- Pulses ink at 64 kHz so that its jet breaks into even drops. 300 a year.
- Datum: on the head's axis, at deck height, below the body's rear face. X along the jet, Y across, Z up.
- Jet: Y -4, Z 10.5.
- Front: nozzle plate with M2 screws at ±5 mm in Y from the jet, sealed by an O-ring 2 × 1. The body ends by X 27.
- Rear: M3 ink inlet at Y 0, Z 4; M3 bleed at Y -11.5, Z 10.5; between them, in line with the jet, a glued piezo disc 6 × 2 and its 4 mm backing.
- Below, as (X, Y): 3 mm dowels (3, -4), 12 mm long, and (22, -4), 8 mm long and standing in a seat 2 mm deep in the deck, M3 draw screw (15, -4), pitch screws (8.5, -12) and (8.5, 4). Body 1 mm above the deck.
- M3 earth screw on top.
- Earthed sleeve, 22.5 mm inside radius.
- Solvent ink, 450 kPa at most.

The body holds pressure, carries the piezo's earth and touches solvent all day, so it is 316, milled all round to 25 × 22 × 14 mm.

The piezo sits in a 7 mm recess, 5.25 deep. Only 0.5 mm of steel, at the thinnest, is left between it and the ink's cross passage, so its pulses reach the ink while the disc stays dry. From that passage's axis a 1.6 mm bore runs 18 mm to the front face. With sound at roughly 1,200 m/s in the ink, one wave at 64 kHz is 19 mm, so the bore should work near resonance; the drive frequency is tuned on the first piece.

The inlet is lower than the jet. A vertical and a cross passage join it to the bore and the bleed; both are drilled from outside and closed with M3 plugs. The vertical one's thread comes within 0.33 mm of the piezo's recess, the thinnest wall in the body.

At the front a recess of 4.2 × 0.8 mm squeezes the O-ring by 20%. The dowel holes are reamed to 2.97 mm, for a press fit.

CAD program (FreeCAD, mm):

```python
"""Drop generator."""

import FreeCAD as App
import Part
from FreeCAD import Vector

PX = Vector(1, 0, 0)
NX = Vector(-1, 0, 0)
NY = Vector(0, -1, 0)
PZ = Vector(0, 0, 1)
NZ = Vector(0, 0, -1)
PITCH = {2: 0.4, 3: 0.5, 4: 0.7, 5: 0.8, 6: 1, 8: 1.25, 10: 1.5}  # ISO coarse threads
REAM_SHORT = 0.5  # a reamer stops so far short of the drilled depth
DOWEL_TIGHT = 2.97
SHORT_DOWEL = 8


class Bore:
    """A drilled hole: its mouth, the way in, diameter and depth; if tapped, the thread's size, length and pitch; if reamed, to what size."""

    def __init__(self, at, way, d, depth, tap=0, thread=0, pitch=0, ream=0):
        self.at = at
        self.way = way
        self.d = d
        self.depth = depth
        self.tap = tap
        self.thread = thread
        self.pitch = pitch
        self.ream = ream


def tapped(at, way, size, thread, depth, pitch=0):
    pitch = pitch or PITCH[size]
    return Bore(at, way, round(size - pitch, 1), depth, size, thread, pitch)


def reamed(at, way, size, length):
    return Bore(at, way, round(size - 0.2, 1), length + REAM_SHORT, ream=size)


JET_Y, JET_Z = -4, 10.5
BLOCK = (36, 34, 8)
BLOCK_Z = BLOCK[2] / 2
GENERATOR = (25, 22, 14)
GENERATOR_GAP = 1
BLEED_Y = JET_Y - 7.5
GENERATOR_TOP = GENERATOR_GAP + GENERATOR[2]
PIVOT_X = 22
PEG_X = 3
PEG_DEPTH = 4
DRAW_X = 15
PIVOT_SEAT = (3.05, 2)
PASSAGE_X = 7
PIEZO_SEAT = (7, 5.25)
NOZZLE_SEAL = (4.2, 0.8)
NOZZLE_SCREWS = (-5, 5)
GENERATOR_PORTS = {"in": (0, BLOCK_Z), "bleed": (BLEED_Y, JET_Z)}  # the inlet lies in line with the heater block's outlet
GENERATOR_EARTH = tapped((13.5, 2.5, GENERATOR_TOP), NZ, 3, 6.5, 8)
PASSAGES = [
    tapped((PASSAGE_X, JET_Y + GENERATOR[1] / 2, JET_Z), NY, 3, 4, JET_Y + GENERATOR[1] / 2 - BLEED_Y + 1.5),
    tapped((PASSAGE_X, 0, GENERATOR_TOP), NZ, 3, 4, GENERATOR_TOP - BLOCK_Z + 1),
]
GENERATOR_HOLES = [
    tapped((DRAW_X, JET_Y, GENERATOR_GAP), PZ, 3, 5.5, 7), GENERATOR_EARTH, *PASSAGES,
    reamed((PEG_X, JET_Y, GENERATOR_GAP), PZ, DOWEL_TIGHT, PEG_DEPTH),
    reamed((PIVOT_X, JET_Y, GENERATOR_GAP), PZ, DOWEL_TIGHT, SHORT_DOWEL - GENERATOR_GAP - PIVOT_SEAT[1]),
    *[tapped((0, y, z), PX, 3, 4, 5) for y, z in GENERATOR_PORTS.values()],
    *[Bore((0, y, z), PX, 1.6, PASSAGE_X - 0.4) for y, z in GENERATOR_PORTS.values()],
    Bore((GENERATOR[0], JET_Y, JET_Z), NX, 1.6, GENERATOR[0] - PASSAGE_X - 0.4),  # 18 mm resonant bore
    *[tapped((GENERATOR[0], JET_Y + y, JET_Z), NX, 2, 5, 6.5) for y in NOZZLE_SCREWS],
]


def drill(body, holes):
    for h in holes:
        mouth = Vector(*h.at)
        body = body.cut(Part.makeCylinder(h.d / 2, h.depth, mouth, h.way))
        if h.tap:
            body = body.cut(Part.makeCylinder(h.tap / 2, h.thread, mouth, h.way))
        if h.ream:
            body = body.cut(Part.makeCylinder(h.ream / 2, h.depth - REAM_SHORT, mouth, h.way))
    return body.removeSplitter()


body = Part.makeBox(*GENERATOR, Vector(0, JET_Y - GENERATOR[1] / 2, GENERATOR_GAP))
upright = [e for e in body.Edges if abs(e.Vertexes[0].Z - e.Vertexes[1].Z) > 1]
body = body.makeFillet(1, upright)

result = drill(body, [
    *GENERATOR_HOLES,
    Bore((0, JET_Y, JET_Z), PX, *PIEZO_SEAT),
    Bore((GENERATOR[0], JET_Y, JET_Z), NX, *NOZZLE_SEAL),
])
Part.show(result)
```
